A technician opens each of the five wire clamps in a car-charging post with a finger on this lever, which must stay open by itself while the wire goes in, and stay shut afterwards. It turns through 100° on a 3 mm pin, between walls 8.5 mm apart and beside 240 V; measured from the pin, with the shut lever pointing up, the clamp's spring lies about 4 mm behind and has to be pushed some 3 mm further, against roughly 120 N. A lid 2 mm thick begins 21.5 mm above the pin, its front face 0.5 mm behind the pin's axis, a cover closes 8 mm in front of the pin, and 20,000 levers are needed a year.

A cam centred 3.2 mm off the pin pushes the spring from 3.8 to 6.6 mm behind it, and with a lever 34 mm long this takes about 120 × 3.2 / 34 = 11 N. When open, the cam stands 15° past its dead centre, so the spring itself holds the lever there.

Shut, the arm lies flat, its back 6.5 mm in front of the pin and 1.5 mm under the cover. A foot rests on the lid, and a springy finger 0.9 mm thick hooks 0.3 mm under the lid's edge. It swings on an arc, which carries it further over the edge on the way, so to pass it bends by 0.55 mm over about 6.8 mm: 1.5 × 0.9 × 0.55 / 6.8² = 1.6% strain. Glass-filled nylon stands that in a clamp that is opened now and then, but not daily.

The bevel on the finger's end starts 0.5 mm further from the lid than the finger's face does. The corner there swings 21.14 mm from the pin, while the lid's front edge lies at 21.51 mm, so the finger enters with 0.36 mm to spare. With a bevel that starts at the face, the corner would swing at 21.63 mm, and the blunt end could land on the lid by about 0.1 mm.

The lever is 8 mm wide, which leaves 0.25 mm at each wall, and its 3.2 mm eye turns freely. Glass-filled, flame-retardant nylon suits the load and the live parts nearby. Moulded on its side, it gets eye, cam and catch without a slide.

The part in CadQuery (millimetres):

```python
"""Clamp lever. X along the shut lever from its pivot, Y toward the front. Its foot rests on the lid, and its finger clicks under the lid's edge;
its cam comes down on the cage spring."""

from math import cos, radians, sin, tan
import cadquery as cq

DRAFT = 1
RIB_DRAFT = 0.6
BLOCK_WALL = 2
CHAMBER_L = 30.5
BAR_Z = 9.2
BAR_T = 2
LEVER_AT, LEVER_W, LEVER_L, LEVER_HUB, LEVER_BACK, LEVER_SWING = (9.5, 26.5), 8, 34, 3.5, 6.5, 100
LEVER_EYE = 3.2
CATCH_T = 0.9
CATCH_BARB = 0.3
CATCH_PLAY = 0.3
CATCH_LEAD = 0.5  # the bevel starts this far behind the finger's face, so that its end swings in past the lid's edge
CAM_THROW, CAM_PAST = 3.2, 15  # the open lever stands this far past centre
PRONG_D = 3.6
PRONG_Z = BAR_Z + BAR_T + PRONG_D / 2
LID_Z = 2 * PRONG_Z - BLOCK_WALL
LID_EDGE = CHAMBER_L + 0.5


def lean(length, angle=DRAFT):
    return length * tan(radians(angle))


def outline(points, r=0):
    wire = cq.Workplane("XY").polyline(points).close().val()
    return wire.fillet2D(r, wire.Vertices()) if r else wire


def drawn(wire, height, draft=DRAFT):
    """Raises an outline to height, narrowing toward the tip."""
    tip = wire.offset2D(-lean(height, draft), "intersection")[0].moved(cq.Location((0, 0, height)))
    return cq.Workplane(obj=cq.Solid.makeLoft([wire, tip]))


hub, back, cam = LEVER_HUB, LEVER_BACK, 270 + CAM_PAST - LEVER_SWING
edge, under = LID_EDGE - LEVER_AT[0], LID_Z - LEVER_AT[1]
face, barb = edge - CATCH_PLAY, edge + CATCH_BARB
finger = outline([(face - CATCH_T, hub + 1), (face - CATCH_T, under - 1.8), (face - CATCH_LEAD, under - 1.8), (barb, under - 0.8), (barb, under - CATCH_BARB),
                  (face, under + CATCH_PLAY), (face, hub + 1)])
foot = [(edge + 2, hub), (edge + 2.5, under + BLOCK_WALL), (edge + 4.5, under + BLOCK_WALL), (edge + 5, hub)]
arm = outline([(-3, hub - 1), (1.5, -2), (10, hub), *foot, (LEVER_L, hub + 1), (LEVER_L, back), (4, back)], 0.6)
lobe = (
    cq.Workplane("XY")
    .transformed(rotate=(0, 0, cam))
    .center(CAM_THROW / 2, 0)
    .slot2D(CAM_THROW + 2 * hub, 2 * hub)
    .val()
)

# one half, from the middle plane out to the side
lever = drawn(lobe, LEVER_W / 2, RIB_DRAFT)
for side in (arm, finger):
    lever = lever.union(drawn(side, LEVER_W / 2, RIB_DRAFT))

# cores cam and root out
reach = CAM_THROW + 1.2
depth = LEVER_W / 2 - 1
for x, y in [(reach * cos(radians(cam)), reach * sin(radians(cam))), (4.4, 3.2)]:
    core = cq.Solid.makeCone(1.8 / 2, 1.8 / 2 + lean(depth), depth, pnt=cq.Vector(x, y, 1))
    lever = lever.cut(cq.Workplane(obj=core))

lever = lever.mirror("XY", union=True)
eye = cq.Workplane("XY", origin=(0, 0, -LEVER_W / 2)).circle(LEVER_EYE / 2).extrude(LEVER_W)
lever = lever.cut(eye)

result = lever
```
